Wanted: the pivot on which a toy drone's camera is tilted by hand through 90 degrees. It sits inside the camera's case, is fixed to a bracket outside, and stays still while the case turns. Distances are along the tilt axis from the bracket's face, into the case.

- Bracket: on the camera's right, seen from the drone's tail; 1.6 mm thick, with a 1.6 mm hole on the axis and two 2.3 mm holes 3.2 mm either side of it, fore and aft. A 1.4 x 6 mm screw comes from the bracket's side.
- Case wall: from 0 to 0.7 mm, with a 9.2 mm hole. Two opposite notches in it reach 7.7 mm radius and span 114 degrees each. With the camera level they are centred straight above and below the axis; from there it tilts down.
- A foam washer, 22 mm outside, 16 inside and 2 mm thick, lies on the wall and must be squeezed to 1.4 mm.
- The camera's circuit board begins at 4.3 mm, 5.5 mm ahead of the axis.
- Load at the end stops: 10 N at 28 mm, or 0.28 N m.
- 50,000 a year.

The case turns on this part, so it is moulded in acetal, which slides well on a plastic wall.

A 9 mm journal runs in the 9.2 mm hole. Behind it a flange 22 mm across starts at 2.1 mm from the bracket. That leaves 1.4 mm over the case wall, and so squeezes the foam by 30% whatever the screw's torque. A low step 15.8 mm across keeps the washer centred.

Two lugs of 24 degrees swing in the 114-degree notches, which leaves 90 degrees. At the stops 0.28 N m puts 23 N on each lug, about 13 MPa where it meets the thin wall.

The screw alone would let the hub turn, so two 2.2 mm pegs enter the bracket. They carry 44 N each, or 12 MPa in shear.

The hub is hollow to keep the walls even, with a 3 mm boss for the screw in the middle. The boss ends at 4.8 mm but lies on the axis, clear of the board.

The model, in build123d:

```python
"""Pivot hub."""

import functools
from math import radians, tan
from build123d import *

WALL = 0.7
GAP = 0.1  # between mouldings that lie in each other
SCREW_L = 6
PILOT_D = 1.1
BOSS_D = 3
JOURNAL_D, JOURNAL_WALL, FLANGE_D, FLANGE_T, LUG_ANGLE, LUG_R = 9, 1.1, 22, 1, 24, 7.5
PEG_D = 2.2
PEG_R = 3.2
PIVOT_PAD_T = 1.6
FRICTION_ID = 16
FRICTION_GAP = 1.4
TILT_RANGE = 90


def prism(sketch, root, end, draft=0.0):
    """A sketch raised or sunk from the height root to end; it narrows by the draft on its way."""
    faces = [face if face.normal_at().Z > 0 else -face for face in sketch.faces()]
    with BuildPart() as raised:
        for face in faces:
            extrude(face, abs(end - root), taper=draft)
    return (raised.part if end > root else raised.part.mirror(Plane.XY)).moved(Pos(0, 0, root))


def post(d, root, end, draft=0.0):
    """A round boss or core pin on the z axis, d across at its end and wider at its root."""
    height, plane = abs(end - root), Plane((0, 0, root), x_dir=(1, 0, 0), z_dir=(0, 0, 1 if end > root else -1))
    if not draft:
        return Solid.make_cylinder(d / 2, height, plane)
    return Solid.make_cone(d / 2 + height * tan(radians(draft)), d / 2, height, plane)


def sector(radius, middle, angle):
    with BuildSketch() as slice_:
        with BuildLine():
            arc = CenterArc((0, 0), radius, middle - angle / 2, angle)
            Polyline(arc @ 1, (0, 0), arc @ 0)
        make_face()
    return slice_.sketch


@functools.cache
def make_pivot_hub():
    """The journal on which the camera tilts, with two stop lugs and the flange that presses the friction washer; z = 0 bears on the bracket, x runs to the drone's tail and y up."""
    flange = WALL + FRICTION_GAP
    with BuildPart() as part:
        add([post(JOURNAL_D, flange, 0), post(FRICTION_ID - 2 * GAP, flange, flange - 0.4), post(FLANGE_D, flange, flange + FLANGE_T)])
        with PolarLocations(0, 2):
            add([prism(sector(LUG_R, 90 + TILT_RANGE / 2, LUG_ANGLE), flange, GAP), post(PEG_D, 0, GAP - PIVOT_PAD_T).moved(Pos(PEG_R, 0))])
        add(post(JOURNAL_D - 2 * JOURNAL_WALL, flange + FLANGE_T, JOURNAL_WALL, 1), mode=Mode.SUBTRACT)
        add(post(BOSS_D, JOURNAL_WALL, SCREW_L - PIVOT_PAD_T + 0.4, 1))
        add(post(PILOT_D, 0, SCREW_L), mode=Mode.SUBTRACT)
    return part.part


result = make_pivot_hub()
```
